This part carries a free-running wheel on the wall of a pool robot's tray. It goes in from inside the tray.

Take the wall's inner seat as zero and measure outward along the axle. The wall is 4.4 mm thick. Its hole is 8.2 mm across, with a flat 3.5 mm below the axis. The wheel runs on a separate sleeve, whose blind bore has the same size and flat and goes from 4.4 to 28 mm. A 3.5 x 13 mm thread-forming screw, its head seated at 30.5 mm, must pull the sleeve tight against the wall. Neither part may turn.

Inside the tray, the filter frame's underside lies 5 mm above the axis, and the seat is 19 mm wide. The worst load is the whole robot set down on one wheel: 30 N, 24 mm out. Everything is wet and chlorinated. Two per robot, 100,000 a year.

The screw has to clamp the wall between this part and the sleeve, so the axle must not bottom out. It is 27 mm long, which leaves 1 mm to the end of the sleeve's bore.

Acetal doesn't rust, takes a thread-forming screw well and moulds cheaply. Chlorine attacks it slowly, so it must be a copolymer grade that its maker rates for pool water. The shank is 8 mm across with a flat at 3.4 mm, which locks both axle and sleeve. An 18 mm flange, 2.5 mm thick, bears on the seat. Its top is cut off 4.7 mm above the axis, so it stays 0.3 mm under the filter frame.

Two core pins shape the inside: a 2.9 mm pilot hole, 11 mm deep, for the screw, and a 4 mm hole from the flange. A 2 mm web stays between them. The hollow keeps the walls near 2 mm, so the shank doesn't sink.

At the wall's outer face the load bends it with 30 x 19.6 = 588 N mm. On a section modulus of about 42 mm³ that is 14 MPa, even with no help from the sleeve.

The model, in FreeCAD:

```python
"""Stub axle. z points outward from the wall's inner seat, and x points down."""

import math
import FreeCAD as App
import Part
from FreeCAD import Vector

DRAFT = 0.6
PLAY = 0.3  # between mouldings that pass each other
TRAY_WALL = 2.5
STEP = 45.5
SHELF = STEP + TRAY_WALL  # the filter lies here
WHEEL_R = 43
AXLE = WHEEL_R
STUB_D = 8
STUB_FLAT = 3.4
STUB_FLANGE = 18
STUB_L = 27


def lean(length):
    return length * math.tan(math.radians(DRAFT))


def post(d, z0, z1):
    """A round boss or core pin, d across at z0, which narrows by the draft toward z1."""
    length = abs(z1 - z0)
    return Part.makeCone(d / 2, d / 2 - lean(length), length, Vector(0, 0, z0), Vector(0, 0, z1 - z0))


def prism(points, width):
    """A profile of (x, z) points, extruded to width across the middle of y."""
    corners = [Vector(x, -width / 2, z) for x, z in points]
    return Part.Face(Part.makePolygon(corners + corners[:1])).extrude(Vector(0, width, 0))


flange = post(STUB_FLANGE, 0, -2.5)
edge = AXLE - SHELF + PLAY
flange = flange.cut(prism([(-STUB_FLANGE, -2.5), (edge, -2.5), (edge - lean(2.5), 0), (-STUB_FLANGE, 0)], 2 * STUB_FLANGE))  # it stays under the filter

axle = post(STUB_D, 0, STUB_L)
axle = axle.cut(prism([(STUB_FLAT, 0), (STUB_D, 0), (STUB_D, STUB_L), (STUB_FLAT - lean(STUB_L), STUB_L)], 2 * STUB_D))  # its flat keeps it and the sleeve from turning

stub = flange.fuse(axle).removeSplitter()
stub = stub.cut(post(2.9, STUB_L, STUB_L - 11))
stub = stub.cut(post(4, -2.5, STUB_L - 13))

result = stub
Part.show(result)
```
